A round robot vacuum cleaner of 3.56 kg is carried in one hand by a handle that lies flush in its top and swings up by 94°; allow for a snatch of three times the weight. Measured from the centre of the top face, the pivot axis runs crosswise 44.8 mm ahead and 4.8 mm down, on two 3 mm steel pins, 16 mm long and knurled on their inner half, whose outer ends turn in eyes that start 109.2 mm to each side and are 4.3 mm wide, with a 0.7 mm wave washer inside each. Lying flat, the handle has the room between radii of 96 and 117.4 mm ahead of the axis, out to the eyes beside the pivots, over a deck 5 mm down that is open from 5.2 mm behind the axis to 7 mm ahead. The panel inside the handle slopes down from 74 mm ahead of the centre to 5.5 mm deep at its front edge, so that a finger reaches the handle's inner side; 500,000 handles are needed a year.

The snatch is 3 × 35 = 105 N, so 52 N a pin. I make the handle one arch that fills its gap, from 97 to 117 mm radius, in moulded PC-ABS, which is tough enough for jerks and looks right on a top face. It is 4.8 mm deep, so it clears the deck by 0.2 mm. Most of the underside is hollowed to a 2.5 mm skin with 1.8 mm edge ribs, which avoids sink marks. Pulled up in the middle, the arch bends across its 20 mm width: 52 N × 111 mm is 5.8 N·m, or about 25 MPa, roughly half of what the material bears.

Each end becomes a knuckle 20 mm wide, rounded to 9.5 mm about the pivot so that it can turn in place. It stops 0.7 mm short of the eye, for the washer. The holes are 2.98 mm, so the knurled pins grip. The mould parts through the pivot axis, and a side pin forms each hole.

The model, in build123d:

```python
"""Handle, lying flat: y runs ahead and z down, from a point 10 mm above the centre of the top face (z = 10)."""

import math
from build123d import *

SKIN = 2.5
DRAFT = 0.6
PIN_TIGHT = 0.02
SIDES = (1, -1)
TOP_Z = 10
HANDLE_R = (97, 117)
HANDLE_AXIS = (44.8, 14.8)
KNUCKLE_X = (88.4, 108.5)


def polar(r, angle, about=(0, 0)):
    return about[0] + r * math.cos(math.radians(angle)), about[1] + r * math.sin(math.radians(angle))


def sheet_of(edges):
    face = Face(Wire(edges))
    return Sketch([face if face.normal_at().Z > 0 else -face])


def poly(*corners):
    """A polygon; a third number rounds its corner."""
    points = [Vector(*c[:2]) for c in corners]
    runs = []
    for k, (p, c) in enumerate(zip(points, corners)):
        if len(c) < 3 or not c[2]:
            runs.append([p])
            continue
        back, on = (points[k - 1] - p).normalized(), (points[(k + 1) % len(points)] - p).normalized()
        half = math.radians(back.get_angle(on)) / 2
        reach = c[2] / math.tan(half)
        runs.append([p + back * reach, p + (back + on).normalized() * (c[2] / math.sin(half) - c[2]), p + on * reach])
    edges = []
    for run, following in zip(runs, runs[1:] + runs[:1]):
        if len(run) == 3:
            edges.append(Edge.make_three_point_arc(*run))
        if (run[-1] - following[0]).length > 1e-6:
            edges.append(Edge.make_line(run[-1], following[0]))
    return sheet_of(edges)


def rect(u0, u1, v0, v1, r=0):
    return poly((u0, v0, r), (u1, v0, r), (u1, v1, r), (u0, v1, r))


def disc(d, *centres):
    return Sketch([Face(Wire.make_circle(d / 2, Plane((*c, 0)))) for c in centres or [(0, 0)]])


def sector(r0, r1, a0, a1, about=(0, 0)):
    outer, inner = ([polar(r, a, about) for a in (a0, (a0 + a1) / 2, a1)] for r in (r1, r0))
    return sheet_of([Edge.make_three_point_arc(*outer), Edge.make_line(outer[2], inner[2]), Edge.make_three_point_arc(*inner[::-1]), Edge.make_line(inner[0], outer[0])])


def mirrored(sketch):
    """The sketch and its mirror image across x = 0."""
    return sketch + Sketch([f if f.normal_at().Z > 0 else -f for f in sketch.mirror(Plane.YZ).faces()])


AXES = {"Z": (Plane.XY, Vector(0, 0, 1)), "X": (Plane.YZ, Vector(1, 0, 0)), "Y": (Plane.XZ, Vector(0, 1, 0))}


def prism(sketch, start, end, axis="Z", draft=DRAFT):
    """The sketch extruded: true at start, and narrowing by the draft toward end."""
    plane, way = AXES[axis]
    solids = []
    for face in sketch.faces():
        solid = Solid.extrude(Pos(way * start) * plane.location * face, way * (end - start))
        if draft:
            flanks = [f for f in solid.faces() if abs(f.normal_at().dot(way)) < 0.5]
            solid = solid.draft(flanks, Plane(way * start, z_dir=way * (end - start)), draft)
        solids.append(solid)
    return Part(solids)


def pad(sketch, start, end, axis="Z", draft=DRAFT):
    add(prism(sketch, start, end, axis, draft).solids())


def pocket(sketch, mouth, floor, axis="Z", draft=DRAFT):
    cut(prism(sketch, mouth, floor, axis, draft))


def pierce(sketch, start, end, axis="Z"):
    pocket(sketch, start, end, axis, 0)


def join(*shapes):
    add([s for shape in shapes for s in shape.solids()])


def cut(*shapes):
    add([s for shape in shapes for s in shape.solids()], mode=Mode.SUBTRACT)


def common(a, b):
    return Part((a & b).solids())


def handle_plan(grow=0):
    inner, outer = HANDLE_R
    return (disc(2 * (outer + grow)) - disc(2 * (inner - grow))) & rect(-150, 150, HANDLE_AXIS[0], 150)


y, z = HANDLE_AXIS
ends = mirrored(rect(60, KNUCKLE_X[0], y - 1, y + 8) + rect(KNUCKLE_X[1], 130, y - 1, y + 7))
with BuildPart() as part:
    pad(handle_plan() - ends, z, TOP_Z)
    pocket(sector(HANDLE_R[0] + 1.8, HANDLE_R[1] - 1.8, 34, 146), z, TOP_Z + SKIN)
    knuckle = prism(disc(2 * (z - TOP_Z) - 0.1, HANDLE_AXIS), -120, 120, "X", 0)
    join(*[common(knuckle, prism(mirrored(rect(*KNUCKLE_X, y - 6, y + 6)), z, z + s * 6)) for s in SIDES])
    pierce(disc(3 - PIN_TIGHT, HANDLE_AXIS), -120, 120, "X")

result = part.part
```
